- Two equal pulleys link a servo motor to a robot's elbow reducer, 1:1. That makes 800 a year.
- Belt: HTD, 5 mm pitch, 9 mm wide, 530 mm long, at 205 mm centres.
- Both shafts are 14 mm, with a 5 mm wide parallel key whose top is 9 mm from the axis.
- Peak torque 2.1 N m, up to 4,300 rpm, reversing. That gives 157 N m at the elbow through the 100:1 reducer, at about 75% efficiency.
- On the reducer's shaft there is 14 mm from the spacer that the pulley sits against to the arm's cover.
- The motor plate's M4 screws stand 26 mm either side of the line of centres, with 7 mm heads. A key must reach them past the belt.
- Dry, indoors.

With equal pulleys, the belt's length gives the teeth: (530 - 2 × 205) / 5 = 24. The pulley is 37.06 mm over its teeth, and the belt's back runs 20.2 mm from the centre line, clear of the screw heads that start at 22.5 mm. The peak pull is 2.1 / 0.0191 = 110 N.

Each pulley has one rim, 1.5 mm thick. The two are mounted with their rims on opposite sides, so together they hold the belt both ways. The open side lets the belt slip on and the cutter reach the grooves.

There is no hub, which keeps the length to 11.5 mm. The M4 set screw goes in through the teeth instead and bears on the key. A 6 mm screw ends 15 mm from the axis, below the groove's floor at 16.3 mm.

Turned 6061, grooved on the mill and anodised, is light to accelerate.

The part in CadQuery (millimetres):

```python
"""J3 pulley."""

import math
import cadquery as cq

SHAFT = 14
KEY_WIDE, KEY_WAY = 5, 9.3  # DIN 6885 A; keyway from the axis
LEAD = 0.3  # lead-in chamfer

# HTD5
PITCH, UNDER, ROOT, TIP, DEEP, FACE, RIM = 5, 0.57, 1.6, 0.5, 2.2, 10, 1.5
GROOVE_FLANK = 7
J3_TEETH = 24
RIM_OVER = 4  # a pulley's rim over its teeth, on the diameter
SCREW = 4

d = round(J3_TEETH * PITCH / math.pi - 2 * UNDER, 2)  # over the teeth
r = d / 2
rim_r = r + RIM_OVER / 2
bore_r = SHAFT / 2
top = RIM + FACE

# toothed section
lean = math.radians(GROOVE_FLANK)
flanks = [
    (k * math.cos(lean) - ROOT * math.sin(lean), k * math.sin(lean) + ROOT * math.cos(lean))
    for k in (0, DEEP)
]
(u0, v0), (u1, v1) = flanks
groove = (
    cq.Workplane("XY")
    .moveTo(u0, v0)
    .lineTo(u1, v1)
    .lineTo(u1, -v1)
    .lineTo(u0, -v0)
    .threePointArc((-ROOT, 0), (u0, v0))
    .close()
    .extrude(FACE)
)
grooves = (
    cq.Workplane("XY")
    .polarArray(r - DEEP + ROOT, 0, 360, J3_TEETH)
    .eachpoint(lambda place: groove.val().moved(place))
)
section = (
    cq.Workplane("XY")
    .circle(r)
    .extrude(FACE)
    .cut(grooves)
    .edges("|Z")
    .filter(lambda e: math.hypot(e.Center().x, e.Center().y) > r - 1e-3)
    .fillet(TIP)
)
around_teeth = cq.Workplane("XY").circle(d).extrude(FACE).cut(section).translate((0, 0, RIM))

# turned body, each outside edge chamfered
body = (
    cq.Workplane("XZ")
    .polyline([
        (rim_r - LEAD, 0),
        (rim_r, LEAD),
        (rim_r, RIM - LEAD),
        (rim_r - LEAD, RIM),
        (r, RIM),
        (r, top - LEAD),
        (r - LEAD, top),
        (bore_r + LEAD, top),
        (bore_r, top - LEAD),
        (bore_r, LEAD),
        (bore_r + LEAD, 0),
    ])
    .close()
    .revolve(360, (0, 0, 0), (0, 1, 0))
    .cut(around_teeth)
)

keyway = cq.Workplane("XY").box(KEY_WAY, KEY_WIDE, d, centered=(False, True, False))

# the set screw bears on the key, amid the teeth
pulley_screw = cq.Workplane("YZ", origin=(0, 0, RIM + FACE / 2)).circle(SCREW / 2).extrude(d)

result = body.cut(keyway).cut(pulley_screw)
```
